A bracket on the robot's elbow has a spare Ø20 hole, for a cable that only some customers add. Until then it must be closed, and easy to open again on site.

Take the hole's centre as origin, on the bracket's flat face:
- M5 threads, 6 mm deep and open behind, at 24 mm above and below
- The flat runs 54 mm up and down. Sideways it ends at bends, 23 mm to one side and 24 mm to the other.

Dust and splashes, no load. One for each of 1,000 arms a year.

With no load to carry, a small flat plate is enough: 2 mm DC01, laser-cut and painted.

The width follows from the bends. At 44 mm it lies wholly on the flat, 1 mm short of the nearer bend, and still overlaps the hole by 12 mm a side. The height is 68 mm, which leaves 10 mm beyond each screw.

Both Ø5.5 holes lie on the centre line, so the plate fits either way up and either face out. Through 2 mm of plate and 6 mm of thread, a stock M5 × 8 screw ends flush behind. The corners have a 4 mm radius for the paint and for hands.

The model, in build123d:

```python
"""Outlet cover."""

import math
from functools import cache
from typing import NamedTuple
from build123d import *

PITCH = {3: 0.5, 4: 0.7, 5: 0.8, 6: 1, 8: 1.25, 10: 1.5, 12: 1.75, 16: 2, 20: 2.5}
CLEARANCE = {3: 3.4, 4: 4.5, 5: 5.5, 6: 6.6, 8: 9, 10: 11, 12: 13.5, 16: 17.5, 20: 22}
HEAD = {3: 5.5, 4: 7, 5: 8.5, 6: 10, 8: 13, 10: 16, 12: 18, 16: 24, 20: 30}  # ISO 4762


def top(z, x=0, y=0):
    return Plane((x, y, z), (1, 0, 0), (0, 0, 1))


def polar(r, angle):
    return r * math.cos(math.radians(angle)), r * math.sin(math.radians(angle))


def circle_of(count, r, start=None):
    """Evenly spaced points; without a start they straddle the X axis."""
    return [polar(r, (180 / count if start is None else start) + k * 360 / count) for k in range(count)]


def corners(u, v):
    return [(u, v), (-u, v), (-u, -v), (u, -v)]


def path(points):
    """Lines and arcs through corners (u, v), or (u, v, radius) where one is rounded."""
    spots, edges = [Vector(p[0], p[1]) for p in points], []
    last = spots[0]
    for before, corner, after, p in zip(spots, spots[1:], spots[2:], points[1:]):
        way_in, way_out = (corner - before).normalized(), (after - corner).normalized()
        cut_back = p[2] * math.tan(math.radians(way_in.get_angle(way_out)) / 2) if len(p) > 2 else 0
        edges.append(Edge.make_line(last, corner - way_in * cut_back))
        last = corner + way_out * cut_back
        if cut_back:
            edges.append(Edge.make_tangent_arc(corner - way_in * cut_back, way_in, last))
    return edges + [Edge.make_line(last, spots[-1])]


def outline(points, plane=Plane.XY):
    """The face inside a closed path; its first corner is sharp."""
    return plane * Face(Wire(path([*points, points[0]])))


def belt(circles, plane=Plane.XY):
    """The face inside a belt laid anticlockwise round circles (u, v, r); a negative radius is a hollow."""
    spans = []
    for (u0, v0, r0), (u1, v1, r1) in zip(circles, circles[1:] + circles[:1]):
        out = Vector(*polar(1, math.degrees(math.atan2(v1 - v0, u1 - u0) - math.acos((r0 - r1) / math.hypot(u1 - u0, v1 - v0)))))
        spans.append((Vector(u0, v0) + out * r0, Vector(u1, v1) + out * r1))
    edges = []
    for (a, b), (c, _) in zip(spans, spans[1:] + spans[:1]):
        edges += [Edge.make_line(a, b), Edge.make_tangent_arc(b, (b - a).normalized(), c)]
    return plane * Face(Wire(edges))


def box_outline(u0, u1, v0, v1, r, plane=Plane.XY):
    return belt([(u1 - r, v1 - r, r), (u0 + r, v1 - r, r), (u0 + r, v0 + r, r), (u1 - r, v0 + r, r)], plane)


def turn(points, plane=Plane.XY, mode=Mode.ADD):
    """Revolves an (r, z) section about the plane's normal."""
    revolve(plane * outline(points, Plane.XZ), Axis(plane.origin, plane.z_dir), mode=mode)


@cache
def revolved(points, plane=Plane.XY):
    with BuildPart() as body:
        turn(points, plane)
    return body.part


class Holes(NamedTuple):
    """Drilled, tapped or reamed holes. head: a counterbore's diameter and depth; screw: the size that passes or screws in; point: the drill's, where it counts."""
    name: str
    plane: Plane
    points: list
    d: float
    depth: float
    kind: str = "drill"
    through: bool = True
    head: tuple = (0, 0)
    pitch: float = 0
    screw: int = 0
    point: float = 0

    @property
    def drilled(self):
        """Diameter and full depth of the drilled hole."""
        below = 0 if self.through else 2 * self.pitch if self.kind == "tap" else 0.6 * (self.kind == "ream")
        return {"drill": self.d, "tap": round(self.d - self.pitch + 0.01, 1), "ream": round(self.d - 0.2, 1)}[self.kind], self.depth + below

    def cut(self):
        sizes = sorted({(self.d, self.depth), self.head, self.drilled if not self.through else (0, 0)} - {(0, 0)})
        line = [(0, -sizes[0][1] - self.point * sizes[0][0])]
        for (d, depth), (_, next_depth) in zip(sizes, [*sizes[1:], (0, 0)]):
            line += [(d / 2, -depth), (d / 2, -next_depth)]
        with Locations(self.plane), Locations(*self.points):
            add(revolved((*line, (0, 0))), mode=Mode.SUBTRACT)


def clear(name, plane, points, screw, depth, sunk=0):
    return Holes(name, plane, points, CLEARANCE[screw], depth, head=(HEAD[screw] + 1, sunk) if sunk else (0, 0), screw=screw)


def tapped(name, plane, points, screw, depth, through=False, pitch=0):
    return Holes(name, plane, points, screw, depth, "tap", through, pitch=pitch or PITCH[screw], screw=screw)


def machine(features):
    for feature in features:
        feature.cut()


USER_THREAD = 20
SOCKET_PITCH = 1.5
EARTH_SCREW = 6
BOX_HALF = 115
PANEL_SCREWS = [(u, v) for u in (-103, 103) for v in (-88, 0, 88)]
BOSS_R = 58
TAB_X = (-113, 97)
GLAND_SCREWS = [polar(51.5, a) for a in (60, 120, 240, 300)]
CLAMP_X = -12
CLAMP_Z = (232, 680)
STRAP_SCREW_X = 63
CLAMP_SCREWS = [(CLAMP_X + side * STRAP_SCREW_X, z) for z in CLAMP_Z for side in (-1, 1)]
LOW_PLATE_SCREWS, TOP_PLATE_SCREWS = circle_of(3, 68, -90), [(0, 28), (0, -28)]
PALE_THICKNESS = 3
GUARD_POSTS = [(59, 54), (47, 108), (-87, 68)]
GUARD_THICKNESS = 3
CONDUIT_D = 44
CONDUIT_PITCH = 47
LINER_PEG = (8, 2)
STRAP_THICKNESS = 2
STRAP_END = 72
BRACKET_THICKNESS = 6
RAIL_THICKNESS = 3
TRAY_SCREW_Y = -212
TRAY_EDGE_Y = -182
TRAY_CLAMP = (-10, -254)
OUTLET_COVER_SCREWS = [(0, 24), (0, -24)]
AIR_HOLE = 12.4
PANEL_THICKNESS, PANEL_SIZE = 4, (2 * BOX_HALF - 4, 200)
SIGNAL_INLET, SIGNAL_THREAD = (-11, 30), 25  # the encoders' round socket
AIR_PORTS = [(76 - 26 * k, 68) for k in range(5)]
USER_INLET = (-62, 68)
GLAND_THICKNESS = 3
CONDUIT_HOLES = [(-CONDUIT_PITCH / 2, 0), (CONDUIT_PITCH / 2, 0)]
PANEL_EARTH = (40, -8)
BOARD_AT = (-59, 26)
BOARD_SCREWS = corners(26, 26)
BATTERY_AT, BATTERY_SCREWS = (-56, -48), [(-28, 0), (28, 0)]


class Housing(NamedTuple):
    """A heavy-duty connector of the B series, at its place on the panel. span: between its fixing screws; cable: the diameter that it grips."""
    name: str
    size: str
    at: tuple
    span: float
    cable: float
    modules: str
    grams: tuple  # socket, plug

    @property
    def window(self):
        return self.span - 22, 35

    @property
    def socket_holes(self):
        return [clear("socket screws", top(SOCKET_FLANGE), corners(self.span / 2, 16), 4, SOCKET_FLANGE), tapped("hood threads", top(SOCKET_HEIGHT), self.hood_holes.points, 4, 12)]

    @property
    def hood_holes(self):
        return clear("locking screws", top(HOOD_HEIGHT), [(side * (self.span / 2 - 12), 0) for side in (-1, 1)], 4, HOOD_HEIGHT - SOCKET_HEIGHT)


SOCKET_FLANGE = 4.5
SOCKET_HEIGHT = 24
HOOD_HEIGHT = 66
MAIN_HOUSING = Housing("Main", "24B", (34, -44), 130, 30, "6 module places: 3 of 1 pole 120 A, 3 of 2 poles 70 A", (380, 560))
WRIST_HOUSING = Housing("Wrist", "10B", (53, 28), 83, 18, "3 module places, each of 3 poles 40 A and 4 poles 10 A", (210, 300))
HOUSINGS = (MAIN_HOUSING, WRIST_HOUSING)


def around(centres, points):
    return [(x + u, y + v) for x, y in centres for u, v in points]


class Sheet(NamedTuple):
    """A flat piece: its outline, thickness, holes from its top face, and windows."""
    outline: Face
    thickness: float
    holes: list
    windows: list = ()


def peg_holes(plane, points, thickness):
    return Holes("liner's peg hole", plane, points, LINER_PEG[0] + 0.5, thickness)


def through(name, points, screw, thickness, tap=False, pitch=0):
    return tapped(name, top(thickness), points, screw, thickness, True, pitch) if tap else clear(name, top(thickness), points, screw, thickness)


TRAY_CLAMP_SCREWS = [(TRAY_CLAMP[0], TRAY_CLAMP[1] + side * STRAP_SCREW_X) for side in (-1, 1)]
SHEETS = {
    "shoulder plate": Sheet(belt([(0, 0, 137), (62, 178, 12), (-96, 178, 12)]), PALE_THICKNESS,
                            [through("plate screws", LOW_PLATE_SCREWS, 6, PALE_THICKNESS), through("post screws", GUARD_POSTS, 6, PALE_THICKNESS)]),
    "elbow plate": Sheet(belt([(0, 0, 80), (-62, -64, 10), (54, -64, 10)]), PALE_THICKNESS, [through("plate screws", TOP_PLATE_SCREWS, 6, PALE_THICKNESS)]),
    "conduit guard": Sheet(belt([(-108, 78, 14), (-22, 72, 85), (50, 32, 30), (42, 108, 25), (-6, 98, -16)]), GUARD_THICKNESS, [through("post screws", GUARD_POSTS, 6, GUARD_THICKNESS)]),
    "conduit rail": Sheet(box_outline(CLAMP_X - STRAP_END, CLAMP_X + STRAP_END, CLAMP_Z[0] - 30, CLAMP_Z[1] + 32, 8), RAIL_THICKNESS,
                          [through("clamp screws", CLAMP_SCREWS, 6, RAIL_THICKNESS), peg_holes(top(RAIL_THICKNESS), [(CLAMP_X, z) for z in CLAMP_Z], RAIL_THICKNESS)]),
    "conduit tray": Sheet(outline([(0, TRAY_EDGE_Y), (TAB_X[0] - 16, TRAY_EDGE_Y, 6), (TAB_X[0] - 16, -238, 12), (TRAY_CLAMP[0] - 46, -252, 20), (TRAY_CLAMP[0] - 27, TRAY_CLAMP_SCREWS[0][1] - 11, 12),
                                   (TRAY_CLAMP[0] + 27, TRAY_CLAMP_SCREWS[0][1] - 11, 12), (TRAY_CLAMP[0] + 46, -252, 20), (TAB_X[1] + 16, -238, 12), (TAB_X[1] + 16, TRAY_EDGE_Y, 6)]), BRACKET_THICKNESS,
                          [through("tab screws", [(x, TRAY_SCREW_Y) for x in TAB_X], 6, BRACKET_THICKNESS), through("clamp threads", TRAY_CLAMP_SCREWS, 6, BRACKET_THICKNESS, True),
                           peg_holes(top(BRACKET_THICKNESS), [TRAY_CLAMP], BRACKET_THICKNESS)]),
    "gland plate": Sheet(belt([(u, v, 6.5) for u, v in GLAND_SCREWS[:2]] + [(-CONDUIT_PITCH / 2, 0, BOSS_R - CONDUIT_PITCH / 2 - 1)]
                              + [(u, v, 6.5) for u, v in GLAND_SCREWS[2:]] + [(CONDUIT_PITCH / 2, 0, BOSS_R - CONDUIT_PITCH / 2 - 1)]), GLAND_THICKNESS,
                         [through("gland screws", GLAND_SCREWS, 5, GLAND_THICKNESS)], [belt([(u, v, CONDUIT_D / 2 + 2) for u, v in CONDUIT_HOLES])]),
    "outlet cover": Sheet(box_outline(-22, 22, -34, 34, 4), STRAP_THICKNESS, [through("cover screws", OUTLET_COVER_SCREWS, 5, STRAP_THICKNESS)]),
    "connector panel": Sheet(box_outline(-PANEL_SIZE[0] / 2, PANEL_SIZE[0] / 2, -PANEL_SIZE[1] / 2, PANEL_SIZE[1] / 2, 6), PANEL_THICKNESS,
                             [through("panel screws", PANEL_SCREWS, 6, PANEL_THICKNESS), through("socket threads", [p for h in HOUSINGS for p in around([h.at], h.socket_holes[0].points)], 4, PANEL_THICKNESS, True),
                              Holes("air ports", top(PANEL_THICKNESS), AIR_PORTS, AIR_HOLE, PANEL_THICKNESS), through("battery threads", around([BATTERY_AT], BATTERY_SCREWS), 4, PANEL_THICKNESS, True),
                              Holes("standoff holes", top(PANEL_THICKNESS), around([BOARD_AT], BOARD_SCREWS), 4.2, PANEL_THICKNESS),
                              Holes("earth stud's hole", top(PANEL_THICKNESS), [PANEL_EARTH], EARTH_SCREW, PANEL_THICKNESS),
                              through("user socket's thread", [USER_INLET], USER_THREAD, PANEL_THICKNESS, True, SOCKET_PITCH),
                              through("signal socket's thread", [SIGNAL_INLET], SIGNAL_THREAD, PANEL_THICKNESS, True, SOCKET_PITCH)],
                             [box_outline(u - wide / 2, u + wide / 2, v - high / 2, v + high / 2, 3) for (u, v), (wide, high) in ((h.at, h.window) for h in HOUSINGS)]),
}
sheet = SHEETS["outlet cover"]

with BuildPart() as piece:
    extrude(sheet.outline, sheet.thickness, (0, 0, 1))
    for window in sheet.windows:
        extrude(window, sheet.thickness, (0, 0, 1), mode=Mode.SUBTRACT)
    machine(sheet.holes)

result = piece.part
```
